Please design the lid of a motor controller that lies in the flooded hull of an underwater scooter. It closes the tray, carries the board's 7.4 W to the water above it, and hangs the tray in the hull.

Datum: x from the middle plane, y aft. The tray is 56 mm wide from y 7 to 119.4. A 2 mm gasket on its rim is squeezed to 1.55 mm when the lid sits on six screw pads at x ±30.6, y 18, 59 and 102. Four posts of the hull, level with the pads, stand at x ±17, y 1 and 126. All ten take 2.9 mm screws.

The board, 46 × 100 mm, lies 2.1 mm under the lid in resin of 1 W/mK. That resin is poured through the closed lid at one end until it shows at the other; both openings are then shut by M3 sealing screws. Salt water at 0.4 MPa. 30,000 a year.

Heat and salt water point to aluminium: 5052 resists the sea and stamps well. Through the resin the board sits only 7.4 × 0.0021 / (1 × 0.0046) = 3.4 K above the plate in the mean. Still water takes some 300 W/m²K from the plate's top of 0.008 m², so the plate sits only 7.4 / (300 × 0.008) = 3.1 K above the water; it needs no fins and stays flat.

At 30,000 a year it is pierced and blanked from 2.5 mm sheet, then tumbled. Flat sheet suits the gasket too, because the six pads and not the screws' torque set its squeeze.

The outline is 58 mm wide and grows ears to 70.4 mm only where the tray's screws stand. It runs on past both ends of the tray to the hull's posts. The ten screw holes are 3.5 mm. Two M3 holes on the middle line, at y 13.5 and 112.5, are for filling and venting. The thickness gives their threads five turns.

The part in build123d (millimetres):

```python
"""Heat plate."""

import math
from build123d import *

CLEAR = 3.5
TRAY_SCREWS = [(30.6, y) for y in (18, 59, 102)]
PLATE_SCREWS, PLATE_THICK = [(17, 1), (17, 126)], 2.5
FILL_Y = (13.5, 112.5)
FILL_D = 3


def both(points):
    """The right side's points, and their twins on the left."""
    return [(side * p[0], *p[1:]) for p in points for side in ((-1, 1) if p[0] else (1,))]


def outline(corners, inset=0.0):
    """A closed line through corners of x, y and radius, which run anticlockwise, moved inward by inset."""
    points, arcs = [Vector(c[0], c[1]) for c in corners], []
    for k, here in enumerate(points):
        come, go = (here - points[k - 1]).normalized(), (points[(k + 1) % len(points)] - here).normalized()
        turn = math.atan2(come.cross(go).Z, come.dot(go))
        inward = Vector(0, 0, 1).cross(come + go).normalized()
        here += inward * inset / math.cos(turn / 2)
        r = math.copysign(max(corners[k][2] - math.copysign(1, turn) * inset, 0.3), turn) if corners[k][2] else 0
        leg = r * math.tan(turn / 2)
        arcs.append((here - come * leg, here + inward * r * (1 / math.cos(turn / 2) - 1), here + go * leg))
    edges = []
    for k, corner in enumerate(corners):
        if corner[2]:
            edges.append(Edge.make_three_point_arc(*arcs[k]))
        edges.append(Edge.make_line(arcs[k][2], arcs[(k + 1) % len(arcs)][0]))
    return Wire(edges)


def mirrored(half):
    """A whole outline from its right half."""
    return half + [(-x, y, r) for x, y, r in half[::-1] if x]


PLATE_OUTLINE = mirrored([(22, PLATE_SCREWS[0][1] - 5.5, 5), (35.2, 12, 5), (35.2, 24, 3), (29, 29, 3), (29, 48, 3), (35.2, 53, 3), (35.2, 65, 3), (29, 70, 3), (29, 91, 3),
                          (35.2, 96, 3), (35.2, 106, 5), (22, PLATE_SCREWS[1][1] + 5.5, 5)])

with BuildPart() as plate:
    with BuildSketch():
        add(Face(outline(PLATE_OUTLINE)))
        with Locations(*both(TRAY_SCREWS + PLATE_SCREWS)):
            Circle(CLEAR / 2, mode=Mode.SUBTRACT)
        with Locations(*((0, y) for y in FILL_Y)):
            Circle(FILL_D / 2, mode=Mode.SUBTRACT)
    extrude(amount=PLATE_THICK)

result = plate.part
```
